- Finishes the round mouth through which footballs enter or leave a launcher's head.
- Ball: 220 mm across, fed by hand, with hands and balls knocking the edge.
- Datum: the mouth's plane and its centre.
- Support: an aluminium trough, 3 mm thick with 125 mm outside radius. It spans 42° to each side of the lowest point and ends 2 mm inside the mouth. Two 12 mm round rails lie along its inside, 19° to each side of the lowest point. They carry the ball 12 mm clear of the trough, and end 5 mm inside the mouth.
- Cover: 3 mm plastic wall with a 276 mm round opening. The wall is level with the mouth at mid-height, and leans 7 mm inward at the top and bottom of the opening. It must be free to grow in the sun.
- The mouth must stay round without help from the cover.
- Rain and sun.
- Needed: 300 a year.

Only the trough can hold this piece, and it touches less than a quarter of the circle. The ring must therefore be stiff enough to stay round by itself. I turn it from a slice of heavy 6061 tube: 274 mm outside, 250 mm inside, 26 mm long.

The bore fits over the trough's outside, so a ball on its way out meets no ring edge at the bottom. The 12 mm wall gives the stiffness, and full-depth M5 threads too. Three of them, at the lowest point and 34° to each side, take screws from inside the trough, 14 mm behind the mouth. Their button heads, 2.75 mm high, miss the rails and stay 9 mm clear of the ball.

Outside, 1 mm is left all round to the cover's opening, so the plastic can move. The length of 26 mm reaches well behind the leaning wall, which hides the gap at top and bottom.

Both edges of the mouth have 1.5 mm chamfers for hands and balls. Rolled sheet would be lighter, but would need a welded joint and thread inserts.

The part in CadQuery (millimetres):

```python
"""Throat ring. The mouth lies on z = 0, and the ring runs from it into the head, toward -z. The lowest point, as fitted, lies toward -y."""

import math
import cadquery as cq

HEAD_DEPTH = 360
RING_OD, RING_ID, RING_L, RING_CHAMFER = 274, 250, 26, 1.5
CHUTE_SCREW_ANGLES = (-34, 0, 34)
CHUTE_SCREW_Y = (HEAD_DEPTH - RING_L) / 2 - 1


def polar(radius, angle):
    return radius * math.cos(math.radians(angle)), radius * math.sin(math.radians(angle))


RING_HOLES = [
    cq.Plane(
        origin=(*polar(RING_OD / 2, a - 90), CHUTE_SCREW_Y - HEAD_DEPTH / 2),
        xDir=(0, 0, 1),
        normal=(*polar(1, a - 90), 0),
    )
    for a in CHUTE_SCREW_ANGLES
]

ring = (
    cq.Workplane("XY")
    .circle(RING_OD / 2)
    .circle(RING_ID / 2)
    .extrude(-RING_L)
    .faces(">Z")
    .edges()
    .chamfer(RING_CHAMFER)
)
for plane in RING_HOLES:
    ring = ring.cut(cq.Workplane(plane).circle(5 / 2).extrude(-RING_L))  # M5

result = ring
```
